- Links the main fuse to the main contactor in a 48 V truck.
- Both have flat round posts, 20 mm across, in one plane and 80 mm apart. Each is tapped M8, 16 mm deep, for a 20 mm long bolt.
- The contactor's bolt also holds a cable lug 4.5 mm thick.
- Current: 130 A mean, 390 A while lifting; the fuse is 425 A.
- Live neighbours in line with the posts: a bar whose edge is 27.5 mm beyond the contactor post's centre, and a 20 mm post centred 40 mm beyond the fuse post.
- Dry, ventilated hood.
- 30 a year.

Current sets the section and the neighbours set the length. I use copper flat bar, 25 x 5 mm. Across a 9 mm bolt hole 16 x 5 = 80 mm² remains, so the lifting current makes 4.9 A/mm² and the mean current 1.6 A/mm². The width also covers the 20 mm posts.

At 5 mm thick the bar leaves 15 mm of bolt in the fuse post. Under the cable lug 10.5 mm remains, still more than one diameter.

The ends stop 14 mm beyond the hole centres. That covers the posts and keeps 13.5 mm of air to the next bar and 16 mm to the next post. The piece is 108 mm long, straight and flat, so it needs only a saw cut and two drilled holes.

The model, in build123d:

```python
"""Fuse bar."""

from build123d import *

INVERTER_Z = 760
PLUS_V = -50
FUSE_Z = 850
CUT = Mode.SUBTRACT


def rect(u0, u1, v0, v1, r=0, mode=Mode.ADD):
    """A rectangle between limits, in the open sketch."""
    with Locations(((u0 + u1) / 2, (v0 + v1) / 2)):
        if r:
            RectangleRounded(abs(u1 - u0), abs(v1 - v0), r, mode=mode)
        else:
            Rectangle(abs(u1 - u0), abs(v1 - v0), mode=mode)


def holes(d, *places):
    with Locations(*places):
        Circle(d / 2, mode=CUT)


def grid(us, vs, centre=(0, 0)):
    return [(centre[0] + u, centre[1] + v) for u in us for v in vs]


def pm(v):
    return (-v, v)


BUS_W, BUS_T = 25, 5


def bus_bar(*posts):
    with BuildPart() as bar:
        with BuildSketch(Plane.XZ):
            rect(min(posts) - 14, max(posts) + 14, *pm(BUS_W / 2))
            holes(9, *grid(posts, [0]))
        extrude(amount=-BUS_T)
    return bar.part


FUSE_LINK = (INVERTER_Z + PLUS_V + 40, FUSE_Z - 20)

result = bus_bar(0, FUSE_LINK[1] - FUSE_LINK[0])
```
